- Electrical barrier between a coil and the steel tooth it is wound on, in a 220 V servo motor. One liner serves each side of each tooth.
- Datum: motor axis at y 0, tooth's centre line at x 0, middle of the core at z 0.
- Tooth: 8 mm wide, from its shoe at y 30.3 to the yoke at y 39; core 60 mm long. The shoe slopes from y 30.3 beside the tooth to y 28.6 at its tip, at x 6.2. The tooth's corners at shoe and yoke are rounded to 0.55 mm.
- Coil beside the tooth: from x 4.25 to 7.25 at the shoe and to 8.45 at the yoke, between y 30.5 and 38.75.
- Moulded insulators cap both ends of the tooth and back whatever overhangs the core.
- Any path over a surface from wire to core: at least 2.2 mm.
- Winding tension presses on it; the winding reaches about 120 °C.
- 480,000 a year.

The coil leaves 0.25 mm beside the tooth, which suits a film better than any moulding. I take 0.25 mm polyester, cut as a strip about 18 mm wide and folded hot over a mandrel so that it keeps its shape until the wire holds it.

Three folds make four walls. One lies along the tooth and one along the yoke. A lip over the shoe runs out to x 7.6, past the coil's lowest row. A flap comes back down the coil's outer side to y 36.5, so a path from there to the yoke is at least 2.5 mm. Closed, it would bar the turns next to the yoke, so the winder holds it open, flat along the yoke, and folds it back over the finished coil.

The liner is 64 mm long. The 2 mm beyond each end of the core laps the insulators, and with the film's thickness that makes the 2.2 mm. The folds have a 0.3 mm inner radius.

Both ends are alike, so the same piece turned end for end fits the tooth's other side.

CAD program (FreeCAD, mm):

```python
"""Slot liner. Wraps one side of a coil and laps both insulators. z = 0 is the middle of the core."""

import FreeCAD as App
import Part
from FreeCAD import Vector

CORE_L = 60
TOOTH_W = 8
SLOT_Y = 39
LINER_T, LINER_R, LINER_OVERHANG, LINER_LIP_X, LINER_FLAP_Y = 0.25, 0.3, 2, 7.6, 36.5  # every way from wire to core is 2.2 or longer
COIL_Y0 = 30.5
COIL_HALF = TOOTH_W / 2 + LINER_T
COIL_ROWS = [3, 3.4, 3.4, 4.2, 4.2, 4.2, 4.2, 4.2, 4.2]  # build of each row of turns
LINER_L, LINER_LIP_Y, LINER_FLAP_X = CORE_L + 2 * LINER_OVERHANG, COIL_Y0 - LINER_T, COIL_HALF + COIL_ROWS[-1] + LINER_T


def liner_points():
    """The liner's outside: a flap beside the coil, the yoke, the tooth's flank and a lip over the shoe."""
    return [(LINER_FLAP_X, LINER_FLAP_Y), (LINER_FLAP_X, SLOT_Y), (TOOTH_W / 2, SLOT_Y), (TOOTH_W / 2, LINER_LIP_Y), (LINER_LIP_X, LINER_LIP_Y)]


def rounded_polyline(points, radius):
    """Edges through the points, with each square corner rounded."""
    pts = [Vector(x, y, -LINER_L / 2) for x, y in points]
    edges = []
    start = pts[0]
    for before, corner, after in zip(pts, pts[1:], pts[2:]):
        a = (before - corner).normalize()
        b = (after - corner).normalize()
        arc_start = corner + a * radius
        arc_end = corner + b * radius
        arc_mid = corner + (a + b) * (radius * (1 - 0.5 ** 0.5))
        edges.append(Part.LineSegment(start, arc_start).toShape())
        edges.append(Part.Arc(arc_start, arc_mid, arc_end).toShape())
        start = arc_end
    edges.append(Part.LineSegment(start, pts[-1]).toShape())
    return edges


outside = liner_points()
inside = [
    (LINER_LIP_X, COIL_Y0),
    (COIL_HALF, COIL_Y0),
    (COIL_HALF, SLOT_Y - LINER_T),
    (LINER_FLAP_X - LINER_T, SLOT_Y - LINER_T),
    (LINER_FLAP_X - LINER_T, LINER_FLAP_Y),
]

edges = rounded_polyline(outside, LINER_R + LINER_T)
edges += rounded_polyline([outside[-1], inside[0]], 0)
edges += rounded_polyline(inside, LINER_R)
edges += rounded_polyline([inside[-1], outside[0]], 0)

liner = Part.Face(Part.Wire(edges)).extrude(Vector(0, 0, LINER_L))

result = liner
Part.show(result)
```
